We need the carrier inside a robot's elbow electrics box, 300 a year. Datum: the forearm axis on the housing's rear face; x across, v up, b back.

- Housing: M5 at x 42, v ±28, and x −48, v ±14. A 52 mm hub turns on the axis.
- Belt motor's bridge: four M5 at x −82.8 ± 18, v ±37, adjustable ±2 mm in x. Motor 1.3 kg, belt pull 73 N.
- Fittings stand on a level with its underside at v −52, at (x, b): 25 mm hole for the 28 mm conduit's fitting (−146, 90), M5 25 mm before and behind; M12 glands (88, 110), (106, 90); plug block, M4 (67, 30), (67, 84); clip post, M4 (−134, 124.5), (−122, 124.5); earth, M5 (−56, 122); lead clip, M6 (−16.5, 34).
- Hood: 1.5 mm sheet, outside x −172 to 128, v ±52, b 134, right rear corner cut 41.8 x 41.8. Side screws M3 at v ±30, b 20.

Dust must stay out.

One sheet can hold everything: a back plate against the housing, a floor bent from its lower edge, and a short tab at each side for the hood. I laser-cut it from 3 mm S235 and bend it, with every hole cut or tapped from the same blank.

Threads decide the thickness. The hood's M3 screws get six turns in 3 mm. The lead clip's M6 gets only three, so that screw is tightened to 3 N m. The rest use clearance holes.

The back plate is 285 x 96 mm. A 56 mm hole clears the turning hub by 2 mm all round, and four slots, 5.5 mm wide, let the motor bridge move ±2 mm to tension the belt. The floor reaches past the bends at both ends to close the corners, and follows the hood's cut corner. Gaps of 0.5 mm at the seams take a bead of sealant against dust. The four front corners are wider: above each tab, which has to clear the hood's rounded inside corner, the gap is 1.5 mm, and below it the bends leave a hole of 6 x 3.5 mm, as the sheet could tear if they met. A plain bead would let dust in there, so once the hood is on I fill all four with non-sag sealant to the 6 mm depth of the bends. Whoever takes the hood off has to cut this out and fill the corners again.

The part in build123d (millimetres):

```python
"""Box tray. Its origin is the brief's datum: x across, y down (v = -y), z back (b = z).
J3 is the elbow's axis and J4 the forearm's; s runs forward from J3, so b = 80 - s."""

import math
from typing import NamedTuple
from build123d import *

ELBOW_RISE = 140  # J3 to J4
PITCH = {3: 0.5, 4: 0.7, 5: 0.8, 6: 1, 8: 1.25, 10: 1.5, 12: 1.75, 16: 2}
CLEAR = {3: 3.4, 4: 4.5, 5: 5.5, 6: 6.6, 8: 9, 10: 11, 12: 13.5, 16: 17.5}
SINK_D = {3: 6.5, 4: 8, 5: 10, 6: 11, 8: 15, 10: 18, 12: 20, 16: 32}
POINT = 140  # drills


class Holes(NamedTuple):
    """A pattern of holes. They enter at face, whose normal points out of the metal."""

    face: Plane
    at: list
    d: float  # the hole, or the thread
    depth: float
    kind: str = "through"  # through, blind, tap, tap through, ream, ream through
    sink: tuple = ()  # counterbore: diameter, depth
    pitch: float = 0  # of a fine thread


def flat(z, way=1, x=0, y=0):
    return Plane((x, y, z), (1, 0, 0), (0, 0, way))


def along(y, way=1, x=0, z=0):
    return Plane((x, y, z), (1, 0, 0), (0, way, 0))


def grid(w, h, x=0, y=0):
    return [(x + i * w / 2, y + j * h / 2) for i, j in ((1, 1), (-1, 1), (-1, -1), (1, -1))]


def passing(face, at, m, depth, sunk=0):
    """Clearance holes for screws of thread m."""
    return Holes(face, at, CLEAR[m], depth, "through", (SINK_D[m], sunk) if sunk else ())


BELT_PITCH = 5
MOTOR_TEETH = 24
J4_TEETH = 48
J4_BELT = 70


def pitch_r(teeth):
    return teeth * BELT_PITCH / (2 * math.pi)


def centres(belt, teeth):
    """How far apart a belt of so many teeth holds the motor's pulley and the driven one."""
    r1, r2, c = pitch_r(MOTOR_TEETH), pitch_r(teeth), 100
    for _ in range(20):
        a = math.asin((r2 - r1) / c)
        c = (belt * BELT_PITCH - r1 * (math.pi - 2 * a) - r2 * (math.pi + 2 * a)) / (2 * math.cos(a))
    return c


def clip_middle(d):
    """The middle of a P-clip for a bundle of d, from its screw."""
    return -d / 2 - 8.5, 0, d / 2 + 2.8


LEADS_D = 16
OUTLET_D = 25
FITTING_HOLES = [(-25, 0), (25, 0)]  # of the conduit's fittings
ROLL_S = (80, 147)
CASE_X, CASE_H, CASE_S, CASE_CORNER = (-172, 128), 104, -54, 40  # the black box
TRAY_T, HOOD_T, TAB_L = 3, 1.5, 24
J4_MOTOR_X = -centres(J4_BELT, J4_TEETH)
BRIDGE_HOLES, SHIFT = grid(36, 74), 2  # the slots let the motor move so far each way
JUNCTION_AT = (67, 32)  # x and s of the plug block, whose sockets face up
LEADS_CLIP_AT = (clip_middle(LEADS_D)[0], 46)  # it takes the twist of J4 off the plugs
CLIP_POST_AT = (-128, CASE_S + HOOD_T + 8)
INLET_AT, GLAND_AT, EARTH_AT = (-146, -10), [(88, -30), (106, -10)], (-56, -42)  # x and s in the box's floor
TRAY_TAPS = Holes(along(-ROLL_S[0], z=ELBOW_RISE), [(x, way * y) for x, y in ((42, 28), (-48, 14)) for way in (1, -1)], 5, 11, "tap")  # outside the belt, and between its spans


def outline(points, on=Plane.XY):
    """A face through points (x, y), or (x, y, radius) where the corner is rounded."""
    face = Face(Wire.make_polygon([p[:2] for p in points]))
    for x, y, *radius in points:
        if radius and radius[0]:
            face = face.fillet_2d(radius[0], [min(face.vertices(), key=lambda v: math.hypot(v.X - x, v.Y - y))])
    return on * (face if face.normal_at().Z > 0 else -face)


def corners(profile):
    """A turned section (diameter, z), or (diameter, z, chamfer), as points (radius, z) with the chamfers cut."""
    spots, out = [Vector(p[0] / 2, p[1]) for p in profile], []
    for k, (p, here) in enumerate(zip(profile, spots)):
        near = (spots[k - 1], spots[(k + 1) % len(spots)])
        out += [here + (n - here).normalized() * p[2] for n in near] if len(p) > 2 and p[2] else [here]
    return [(p.X, p.Y) for p in out]


def turned(profile):
    """The half section of a turned piece, to be revolved about z."""
    return outline(corners(profile), Plane.XZ)


def spun(profile, on=Plane.XY):
    return on * Solid.revolve(turned(profile), 360, Axis.Z)


def hole_sizes(holes):
    """The drill for a pattern, and how deep its full diameter goes."""
    pitch = holes.pitch or PITCH.get(holes.d, 0)
    d = round(holes.d - pitch * ("tap" in holes.kind) - 0.2 * ("ream" in holes.kind), 1)
    return d, holes.depth + {"tap": 3 * pitch, "ream": 1}.get(holes.kind, 0)


def drill(*patterns):
    for holes in patterns:
        d, deep = hole_sizes(holes)
        sunk = [(holes.sink[0], 2), (holes.sink[0], -holes.sink[1]), (holes.d, -holes.sink[1])] if holes.sink else [(holes.d, 0.5)]
        if "through" in holes.kind:
            rest = [(holes.d, -deep - 0.5), (0, -deep - 0.5)]
        else:
            rest = [(holes.d, -holes.depth), (d, -holes.depth)] * (d < holes.d) + [(d, -deep), (0, -deep - d / 2 / math.tan(math.radians(POINT / 2)))]
        tool = spun([(0, sunk[0][1]), *sunk, *rest])
        add([holes.face * (Pos(*p) * tool) for p in holes.at], mode=Mode.SUBTRACT)


class Flap(NamedTuple):
    """A flange bent up square from the edge a to b of a sheet, whose outline runs anticlockwise."""

    a: tuple
    b: tuple
    leg: list  # its outline: along the edge from a, and up from the end of the bend
    holes: tuple = ()  # along, up, diameter, and a thread if it is tapped


def leg(a, b, length):
    return [(0, 0), (math.dist(a, b), 0), (math.dist(a, b), length, 2), (0, length, 2)]


def flap_plane(flap, t):
    """The outer face of a flap's leg; the bend's inner radius is one thickness."""
    way = (Vector(*flap.b) - Vector(*flap.a)).normalized()
    out = Vector(way.Y, -way.X)
    return Plane(Vector(*flap.a) + out * 2 * t + Vector(0, 0, 2 * t), way, out)


def fold(flap, t):
    face = flap_plane(flap, t)
    strip = Face(Wire.make_polygon([(*flap.a, 0), (*flap.b, 0), (*flap.b, t), (*flap.a, t)]))
    add(Solid.revolve(strip, 90, Axis((*flap.a, 2 * t), -face.x_dir)))
    extrude(outline(flap.leg, face), -t)
    drill(*(Holes(face, [hole[:2]], hole[2], t) for hole in flap.holes))


def slots(at, d, turn, face, t):
    with BuildSketch(face) as cuts:
        with Locations(*at):
            SlotCenterToCenter(2 * SHIFT, d, rotation=turn)
    extrude(cuts.sketch, t, both=True, mode=Mode.SUBTRACT)


def winged(length, high, before, after):
    """A leg that reaches past both ends of its bend, to close a corner."""
    return [(0, 0), (length, 0), (length + after, 0), (length + after, high), (-before, high), (-before, 0)]


CASE_HALF, CASE_DEEP, SEAM_GAP = CASE_H / 2, ROLL_S[0] - CASE_S, 0.5  # a bead of sealant closes the box's seams, and fills its four front corners 6 deep
TAB_HOLE, TAB_SCREWS, HOOD_M = 14, 30, 3
TRAY_X = [CASE_X[0] + HOOD_T + 2 * TRAY_T, CASE_X[1] - HOOD_T - 2 * TRAY_T]
TRAY_Y = [HOOD_T + SEAM_GAP - CASE_HALF, CASE_HALF - 2 * TRAY_T]  # y points down
TAB_Y, WING = (TRAY_Y[0] + 1, TRAY_Y[1] - SEAM_GAP), 2 * TRAY_T - SEAM_GAP
FLOOR_L, FLOOR_W = CASE_DEEP - HOOD_T - SEAM_GAP - 2 * TRAY_T, TRAY_X[1] - TRAY_X[0]
TRAY = [(TRAY_X[0], TRAY_Y[0]), (TRAY_X[1], TRAY_Y[0]), (TRAY_X[1], TRAY_Y[1]), (TRAY_X[0], TRAY_Y[1])]


def on_floor(x, s):
    return TRAY_X[1] - x, ROLL_S[0] - 2 * TRAY_T - s


JUNCTION_HOLES = [(0, 18), (0, -36)]  # x and s: a driver reaches them from below, beside the barrel
CLIP_POST_HOLES = [(-6, 0), (6, 0)]
TAB_LEG = leg((0, TAB_Y[0]), (0, TAB_Y[1]), TAB_L)
TRAY_FLAPS = [Flap((TRAY_X[1], TAB_Y[0]), (TRAY_X[1], TAB_Y[1]), TAB_LEG, tuple((y - TAB_Y[0], TAB_HOLE, HOOD_M, "tap") for y in (-TAB_SCREWS, TAB_SCREWS))),
              Flap((TRAY_X[0], TAB_Y[1]), (TRAY_X[0], TAB_Y[0]), TAB_LEG, tuple((TAB_Y[1] - y, TAB_HOLE, HOOD_M, "tap") for y in (-TAB_SCREWS, TAB_SCREWS))),
              Flap(TRAY[2], TRAY[3], [*winged(FLOOR_W, FLOOR_L, WING, WING)[:4], (CASE_CORNER + 0.6 - WING, FLOOR_L), (-WING, FLOOR_L - CASE_CORNER - 0.6), (-WING, 0)],
                   ((*on_floor(*INLET_AT), OUTLET_D), (*on_floor(*EARTH_AT), CLEAR[5]), *((*on_floor(INLET_AT[0], INLET_AT[1] + s), CLEAR[5]) for s, _ in FITTING_HOLES),
                    *((*on_floor(*at), 12.4) for at in GLAND_AT), *((*on_floor(JUNCTION_AT[0] + x, JUNCTION_AT[1] + s), CLEAR[4]) for x, s in JUNCTION_HOLES),
                    *((*on_floor(CLIP_POST_AT[0] + x, CLIP_POST_AT[1]), CLEAR[4]) for x, _ in CLIP_POST_HOLES), (*on_floor(*LEADS_CLIP_AT), 6, "tap")))]
TRAY_HOLES = [Holes(flat(TRAY_T), [(0, 0)], 56, TRAY_T), passing(flat(TRAY_T), TRAY_TAPS.at, 5, TRAY_T)]
TRAY_SLOTS = [(J4_MOTOR_X + x, y) for x, y in BRIDGE_HOLES]

with BuildPart() as tray:
    extrude(outline(TRAY), TRAY_T)
    for flap in TRAY_FLAPS:
        fold(flap, TRAY_T)
    drill(*TRAY_HOLES)
    slots(TRAY_SLOTS, CLEAR[5], 0, flat(0), TRAY_T)

result = tray.part
```
